The works of our pressure gauge turn between two 1 mm brass plates. Two identical pillars, 8 mm apart, must hold those plates parallel and their pivot holes in line. The pivot holes lie 11.5 and 17.7 mm from the midpoint between the pillars. The spindles have only 0.05 mm of play in them and 0.1 mm endways, so they lean when the plates shift, and bind when the holes stand nearly 0.2 mm out of line.

Heights are from the block that carries everything. The rear plate lies on it, from 0 to 1 mm. The front plate spans 6 to 7 mm, with a 0.8 mm dial on top. Both plates have reamed 3.0 mm holes for the pillars. The block has M2 holes, tapped 4 mm deep, on the same centres. An M2 × 4 screw comes through the dial from the front and should hold dial and front plate down together.

One pillar also anchors a fine spiral spring, whose eye has a 3.98 mm hole and sits between 4.9 and 5.5 mm. Loads are slight. We need 960 a year.

Screws alone would let the plates shift by their clearance, so the pillar locates them as a dowel and clamps them as a screw.

Its body is 4 mm in diameter and 5 mm long, which sets the gap between the plates. The spring's 3.98 mm eye grips it lightly. At each end a 2.97 mm spigot enters the reamed hole with 0.03 mm of play. With the pillars 8 mm apart, that lets each plate twist by 0.03 / 8 rad, which is 0.066 mm at the farther pivot hole, or 0.13 mm if the two plates twist opposite ways. The spindle would then lean by over a degree, though not bind. So the front plate is nudged to where both spindles turn most freely before the dial's screws are tightened. Spigots are 0.8 mm long in 1 mm plates, so they never stand through and hold the dial or the block off.

Below the rear spigot comes a 1.5 mm neck, then an M2 stud that ends 3 mm deep in the block. The front end is tapped M2, 3.6 mm deep; the dial's screw uses 3 mm.

All of this is turned from free-cutting brass rod, the stud first. One axis carries both spigots, which is what keeps the plates in line.

CAD program (CadQuery, mm):

```python
"""Pillar. Its two spigots dowel the plates, so that their pivot holes stand in line.

Z points to the front; the block's face, from which the brief counts heights, is at z = 9.
"""

import math
import cadquery as cq

DRILL_POINT = 0.3  # height of a 118 degree point, in diameters


class M2:
    d, p = 2, 0.4


class DIAL:
    z = 16


class BLOCK:
    top = 9


class MOVEMENT:
    t, pillar, stud, tap = 1, 4, 3, 2.8


class PILLAR_SPIGOT:
    d, h, neck, relief = 2.97, 0.8, 1.5, 0.7


BACK_PLATE_TOP = BLOCK.top + MOVEMENT.t
FRONT_PLATE_Z = DIAL.z - MOVEMENT.t
PILLAR_TOP, PILLAR_STUD = FRONT_PLATE_Z + PILLAR_SPIGOT.h, BACK_PLATE_TOP - PILLAR_SPIGOT.h - PILLAR_SPIGOT.relief


def barrel(d, z0, z1):
    return cq.Workplane("XY", origin=(0, 0, z0)).circle(d / 2).extrude(z1 - z0)


def turned(points):
    return cq.Workplane("XZ").polyline(points).close().revolve(360, (0, 0, 0), (0, 1, 0))


def drill(d, mouth, floor):
    """A blind hole with the drill's point."""
    point = floor + math.copysign(DRILL_POINT * d, floor - mouth)
    return turned([(0, mouth), (d / 2, mouth), (d / 2, floor), (0, point)])


def tap(thread, mouth, floor):
    """A blind tapped hole, drilled three pitches deeper."""
    drilled = floor + math.copysign(3 * thread.p, floor - mouth)
    return drill(thread.d - thread.p, mouth, drilled).union(barrel(thread.d, mouth, floor))


def stud(thread, root, tip):
    """An outside thread with its lead-in."""
    lead = tip - math.copysign(0.6 * thread.p, tip - root)
    r = thread.d / 2
    return turned([(0, root), (r, root), (r, lead), (r - 0.6 * thread.p, tip), (0, tip)])


pillar = (
    barrel(MOVEMENT.pillar, BACK_PLATE_TOP, FRONT_PLATE_Z)
    .union(barrel(PILLAR_SPIGOT.d, BACK_PLATE_TOP - PILLAR_SPIGOT.h, PILLAR_TOP))
    .union(barrel(PILLAR_SPIGOT.neck, PILLAR_STUD, BACK_PLATE_TOP))
    .union(stud(M2, PILLAR_STUD, BLOCK.top - MOVEMENT.stud))
    .cut(tap(M2, PILLAR_TOP, FRONT_PLATE_Z - MOVEMENT.tap))
)

result = pillar
```
